A turntable carries two uprights, and between them a tilting cradle. This plate connects the uprights to the table. Datum: the table's axis and top face.

- Table: 190 mm face, 90 mm cable bore, M6 threads at (±50, ±25) and (±25, ±50) mm, 4 mm dowels at x = ±65. Its thread rows at y = ±75 must stay uncovered.
- Uprights: 70 mm wide, inner faces 260 mm apart. Each is held by two M6 screws 26 mm apart and two 4 mm dowels 56 mm apart, all 7.5 mm above the table.
- Corner brackets stand on top at each end, with M6 screws 22.5 and 37.5 mm in from the upright, at y = ±26.
- Weight on the uprights: about 150 N in all. The pitch drive hangs outside one of them, its middle about 55 mm out from the upright's inner face. Stall torque: 65 N m.
- 40 a year.

The upright's screws enter the ends of this plate, and that sets its thickness: 15 mm puts them at mid-height and leaves 4.5 mm on each side of an M6 thread. Bending is slight. It is worst on the pitch drive's side. Half the weight, 75 N, taken at the drive's middle, about 90 mm beyond the table's edge, gives 6800 N mm on a 70 × 15 mm section, or 2.6 MPa.

I mill it from 6061 plate. The middle follows a 194 mm circle over the table, cut to 144 mm wide so that the thread rows at y = ±75 just stay open. The ends narrow to the uprights' 70 mm.

Table screws are sunk 6.2 mm, below the surface. One table dowel enters a round hole and the other a short slot, so small errors in spacing do not bind. The bore is 88 mm, for the cables. Bracket threads go right through.

The model, in CadQuery:

```python
"""Yoke plate."""

import cadquery as cq

LEAD_IN = 0.5  # chamfer on the plate's edges and its bore
M6, M6_PITCH, M6_CORE, M6_CLEAR, M6_COUNTERBORE = 6, 1, 5, 6.6, 11  # ISO 261, ISO 273, DIN 974
DOWEL_D = 4
DOWEL_HOLE = 6.2
DOWEL_SLOT = 1.5
GRID = 25  # of the table's M6 holes
SPAN, YOKE_W, YOKE_T, YOKE_D, YOKE_R, YOKE_BORE = 260, 144, 15, 194, 12, 88
YOKE_DOWELS, END_SCREWS, END_DOWELS = 130, 26, 56
UPRIGHT_W = 70
BRACKET_W = 18
BRACKET_DOWN = (22.5, 37.5)
BRACKET_Y = (UPRIGHT_W - BRACKET_W) / 2
TABLE_SINK = 6.2
END_THREAD = 12

table_points = [(i * x, j * y) for x, y in ((2 * GRID, GRID), (GRID, 2 * GRID)) for i in (-1, 1) for j in (-1, 1)]
bracket_points = [(i * (SPAN / 2 - x), j * BRACKET_Y) for x in BRACKET_DOWN for i in (-1, 1) for j in (-1, 1)]

plate = (
    cq.Workplane("XY")
    .circle(YOKE_D / 2)
    .extrude(YOKE_T)
    .intersect(cq.Workplane("XY").rect(SPAN, YOKE_W).extrude(YOKE_T))
    .union(cq.Workplane("XY").rect(SPAN, UPRIGHT_W).extrude(YOKE_T))
    .edges("|Z")
    .filter(lambda e: abs(e.Center().x) < YOKE_D / 2)
    .fillet(YOKE_R)
    .faces(">Z")
    .workplane(origin=(0, 0, 0))
    .circle(YOKE_BORE / 2)
    .cutThruAll()
)

# The edges of the plate's two faces, and of its bore
plate = plate.faces("|Z").edges().chamfer(LEAD_IN)

# Table screws and bracket threads
plate = (
    plate.faces(">Z")
    .workplane(origin=(0, 0, 0))
    .pushPoints(table_points)
    .cboreHole(M6_CLEAR, M6_COUNTERBORE, TABLE_SINK)
    .pushPoints(bracket_points)
    .hole(M6)
)

# Table dowels: a reamed hole, and a short slot that points at it
table_dowels = (
    cq.Workplane("XY")
    .pushPoints([(YOKE_DOWELS / 2, 0)])
    .circle(DOWEL_D / 2)
    .extrude(DOWEL_HOLE)
    .pushPoints([(YOKE_DOWELS / 2, 0)])
    .circle(DOWEL_D / 2 - 0.1)
    .extrude(DOWEL_HOLE + 1)
    .pushPoints([(-YOKE_DOWELS / 2, 0)])
    .slot2D(DOWEL_SLOT + DOWEL_D, DOWEL_D)
    .extrude(DOWEL_HOLE)
)

# Upright screws and dowels
# Blind holes are drilled three pitches deeper than their thread.
screw_points = [(j * END_SCREWS / 2, 0) for j in (-1, 1)]
dowel_points = [(j * END_DOWELS / 2, 0) for j in (-1, 1)]
end_holes = (
    cq.Workplane("YZ", origin=(SPAN / 2, 0, YOKE_T / 2))
    .pushPoints(screw_points)
    .circle(M6 / 2)
    .extrude(-END_THREAD)
    .pushPoints(screw_points)
    .circle(M6_CORE / 2)
    .extrude(-(END_THREAD + 3 * M6_PITCH))
    .pushPoints(dowel_points)
    .circle(DOWEL_D / 2)
    .extrude(-DOWEL_HOLE)
    .pushPoints(dowel_points)
    .circle(DOWEL_D / 2 - 0.1)
    .extrude(-(DOWEL_HOLE + 1))
)

result = plate.cut(table_dowels).cut(end_holes).cut(end_holes.mirror("YZ"))
```
